The base of a floor-mounted robot has a cable room that opens downward. A flat steel cover closes it, and this gasket seals the joint.

- Cover: a disc 410 mm in diameter and 3 mm thick.
- Seat: a milled flat face 10 mm above the floor, in a 412 mm recess, round an opening about 377 mm across.
- Eight M4 screws on a 396 mm circle hold the cover, the first at 22.5 degrees from the robot's forward axis, then every 45.
- Coolant and grinding dust collect under the base, and gear grease may reach the joint from inside. The target is IP54.
- The cover comes off for repairs and goes back on.
- 300 a year.

The gasket is soft closed-cell NBR foam, 3 mm thick. NBR stands the grease and the coolant.

Both faces are flat, so a thin sheet of solid rubber looks enough: 1 mm, squeezed to about 0.8, a fifth of its thickness. But it would not seal all round. That squeeze takes about 1 N/mm² in solid rubber, or 16 N on each millimetre of the joint, and the screws stand 155 mm apart. Under that load the 3 mm cover would bow by more than 1 mm between them, where only 0.2 mm of squeeze is to be had. Midway between screws the rubber would therefore hardly be pressed, and a slightly wavy cover would leave a gap for coolant.

Foam needs less than a tenth of the pressure, so the cover stays nearly flat. Eight steel spacer rings, 4.3 x 6 x 2 mm, sit in the screw holes and stop the squeeze at 2 mm. Gap, cover and screw heads take 2 + 3 + 4 = 9 mm of the 10 above the floor.

The ring is 410 mm outside, flush with the cover, and 378 mm inside, so it covers the seat without hanging into the opening. That gives a band 16 mm wide. The eight 6 mm screw holes sit outside its middle: 6 mm of foam remains between each hole and the cable room, and 4 mm outside it. The wider strip is where a leak past a screw would have to pass.

It is cut in one piece, with a knife and not a laser: most NBR foam has PVC in it, which gives off hydrogen chloride when it burns. A ring joined from strips would save sheet, but each joint would be another place to leak.

CAD program (FreeCAD, mm):

```python
"""Floor gasket."""

import math

import FreeCAD as App
import Part
from FreeCAD import Vector

FOAM = 3  # soft closed-cell NBR; the spacer rings stop its squeeze at 2
FLOOR_D = 410
FLOOR_PCD = 396
FLOOR_OPENING = 378
SPACER = {4: (4.3, 6), 6: (6.4, 9)}  # spacer rings, by screw: inside and outside diameter


def polar(r, angle):
    return r * math.cos(math.radians(angle)), r * math.sin(math.radians(angle))


def circle_of(count, pcd, start=0):
    return [polar(pcd / 2, start + 360 * k / count) for k in range(count)]


FLOOR_SCREWS = circle_of(8, FLOOR_PCD, 22.5)

outside = Part.makeCylinder(FLOOR_D / 2, FOAM)
window = Part.makeCylinder(FLOOR_OPENING / 2, FOAM)
spots = FLOOR_SCREWS
hole = SPACER[4][1]
punches = [Part.makeCylinder(hole / 2, FOAM, Vector(x, y, 0)) for x, y in spots]

result = outside.cut([window] + punches)
Part.show(result)
```
